A servo motor's shaft is needed, 10,000 a year. Stations are from the machine's mounting face, forward positive. The output end is 35 +0.01/0 mm from 3 to 79 mm, with a 10 x 8 x 60 mm key and an M12 end thread. A 45 mm oil seal runs at -2 to -9 mm. A 45 x 19 mm bearing, axially fixed, has its front at -14 mm; a 30 x 16 mm one has its front at -129 mm. The 48 mm bores of the rotor core and its end plates cover -46 to -117 mm. An encoder hub with a 10 mm bore fits over the rear end, which stops at -170 mm; an M4 screw holds it and a 3 mm cross pin at -152 mm sets its angle. The tip takes 1,470 N radially and 490 N axially, and peak torque is 45 N m.

The given 35 mm end sets the stress: 1,470 N x 76 mm at its shoulder is 27 MPa in bending, eased by a 1.2 mm radius. C45 carries that easily and can be induction hardened where the seal lip would otherwise wear a groove.

I turn it from bar with the diameters falling both ways from one 55 mm collar. The collar stops the front bearing on one side and the rotor's end plate on the other, so everything else slides on from its own end. A circlip groove at -14 mm locks the front bearing.

Journals are ground to 45.015 and 30.015 mm for a light press. The core seat is 48.06 mm; that shrink fit holds far more than 45 N m without a key. A 38 mm shoulder stops the rear bearing. The stub is 9.98 mm, to slide into the hub. Centres in both threaded ends serve the grinding.

CAD program (build123d, mm):

```python
"""Shaft."""

import functools
import math
from build123d import *

LEAD_IN = 0.5
PITCH = {3: 0.5, 4: 0.7, 5: 0.8, 8: 1.25, 12: 1.75}
FRONT_BEARING = (45, 85, 19, 57.6, 73, 11.9)       # 6209: bore, outside, width, inner ring, outer ring's bore, ball
FRONT_BEARING_AT = -14
REAR_BEARING = (30, 62, 16, 40.3, 52, 9.5)         # 6206
REAR_BEARING_AT = -129
SHEET = 0.5
SHEETS = 130
STACK = SHEETS * SHEET
STACK_FRONT = -49
STACK_REAR = STACK_FRONT - STACK
SHAFT, SHAFT_TIP, SHAFT_USABLE, SHAFT_BLEND = 35, 79, 76, 1.2
KEY = (60, 10, 8)
KEYWAY_DEEP = 5
KEY_AT = 44
END_THREAD, END_THREAD_DEEP, END_HOLE_DEEP = 12, 25, 32
KEYWAY = KEY[1] - 0.03                             # P9
CLIP_GROOVE = 42.5
CLIP_GROOVE_WIDE = 1.85
COLLAR, CORE_SEAT, CORE_GRIP, REAR_SHOULDER = 55, 48, 0.06, 38
BEARING_GRIP = 0.015                               # within m5 for both journals
STUB, STUB_END = 10, -170
HUB_PIN = 3
HUB_PIN_AT = -152
BALANCE_THICK = 3.04


def lean(depth, degrees):
    """Height of a cone from its radius and the angle of its flank to the end face: for drill points and centres."""
    return depth * math.tan(math.radians(degrees))


def half_section(points):
    """A closed outline of (radius, z) or (radius, z, fillet) points, to be revolved about z."""
    with BuildSketch(Plane.XZ) as section:
        Polygon(*[point[:2] for point in points], align=None)
        for r, z, radius in [point for point in points if len(point) == 3]:
            fillet(section.vertices().sort_by_distance((r, z, 0))[0], radius)
    return section.sketch


def tapped_hole(size, thread, deep):
    """Half section of a blind tapped hole that runs down from z = 0."""
    core = (size - PITCH[size]) / 2
    return half_section([(0, 0), (size / 2, 0), (size / 2, -thread), (core, -thread), (core, -deep), (0, -deep - lean(core, 31))])


@functools.cache
def tap(size, thread, deep):
    with BuildPart() as hole:
        revolve(tapped_hole(size, thread, deep), Axis.Z)
    return hole.part


M4_HOLE = (10.5, 12.5)
JOURNAL, REAR_JOURNAL = FRONT_BEARING[0] + BEARING_GRIP, REAR_BEARING[0] + BEARING_GRIP
COLLAR_FRONT, COLLAR_REAR = FRONT_BEARING_AT - FRONT_BEARING[2], STACK_FRONT + BALANCE_THICK
SEAT_END, JOURNAL_END = STACK_REAR - BALANCE_THICK - 2, REAR_BEARING_AT - REAR_BEARING[2] - 1
SHOULDER = SHAFT_TIP - SHAFT_USABLE
SHAFT_FRONT = [(SHAFT / 2 - 1, SHAFT_TIP), (SHAFT / 2, SHAFT_TIP - 1), (SHAFT / 2, SHOULDER, SHAFT_BLEND), (JOURNAL / 2 - 1, SHOULDER), (JOURNAL / 2, SHOULDER - 2),
               (JOURNAL / 2, COLLAR_FRONT), (COLLAR / 2 - LEAD_IN, COLLAR_FRONT), (COLLAR / 2, COLLAR_FRONT - LEAD_IN), (COLLAR / 2, COLLAR_REAR)]
SHAFT_REAR = [((STUB - 0.02) / 2 - LEAD_IN, STUB_END), ((STUB - 0.02) / 2, STUB_END + LEAD_IN), ((STUB - 0.02) / 2, JOURNAL_END),
              (REAR_JOURNAL / 2 - LEAD_IN, JOURNAL_END), (REAR_JOURNAL / 2, JOURNAL_END + 1), (REAR_JOURNAL / 2, REAR_BEARING_AT),
              (REAR_SHOULDER / 2 - LEAD_IN, REAR_BEARING_AT), (REAR_SHOULDER / 2, REAR_BEARING_AT + LEAD_IN), (REAR_SHOULDER / 2, SEAT_END),
              ((CORE_SEAT + CORE_GRIP) / 2 - LEAD_IN, SEAT_END), ((CORE_SEAT + CORE_GRIP) / 2, SEAT_END + 1.5), ((CORE_SEAT + CORE_GRIP) / 2, COLLAR_REAR)]
END_SINK, STUB_SINK = 12.6, 4.8                    # 60 degree centres in both tapped ends
HUB_PIN_HOLE = HUB_PIN - 0.02

with BuildPart() as shaft:
    revolve(half_section([(0, SHAFT_TIP), *SHAFT_FRONT, *reversed(SHAFT_REAR), (0, STUB_END)]), Axis.Z)
    with BuildSketch(Plane.XY.offset(FRONT_BEARING_AT)):
        Circle(JOURNAL)
        Circle(CLIP_GROOVE / 2, mode=Mode.SUBTRACT)
    extrude(amount=CLIP_GROOVE_WIDE, mode=Mode.SUBTRACT)
    for place, hole, sink in ((Pos(0, 0, SHAFT_TIP), tap(END_THREAD, END_THREAD_DEEP, END_HOLE_DEEP), END_SINK), (Pos(0, 0, STUB_END) * Rot(180, 0, 0), tap(4, *M4_HOLE), STUB_SINK)):
        with Locations(place):
            add(hole, mode=Mode.SUBTRACT)
            Cone(0, sink / 2, lean(sink / 2, 60), align=(Align.CENTER, Align.CENTER, Align.MAX), mode=Mode.SUBTRACT)
    with BuildSketch(Plane.YZ.offset(SHAFT / 2 - KEYWAY_DEEP)):
        with Locations((0, KEY_AT)):
            SlotOverall(KEY[0], KEYWAY, rotation=90)
    extrude(amount=KEY[2], mode=Mode.SUBTRACT)
    with BuildSketch(Plane.YZ):
        with Locations((0, HUB_PIN_AT)):
            Circle(HUB_PIN_HOLE / 2)
    extrude(amount=STUB, both=True, mode=Mode.SUBTRACT)

result = shaft.part
```
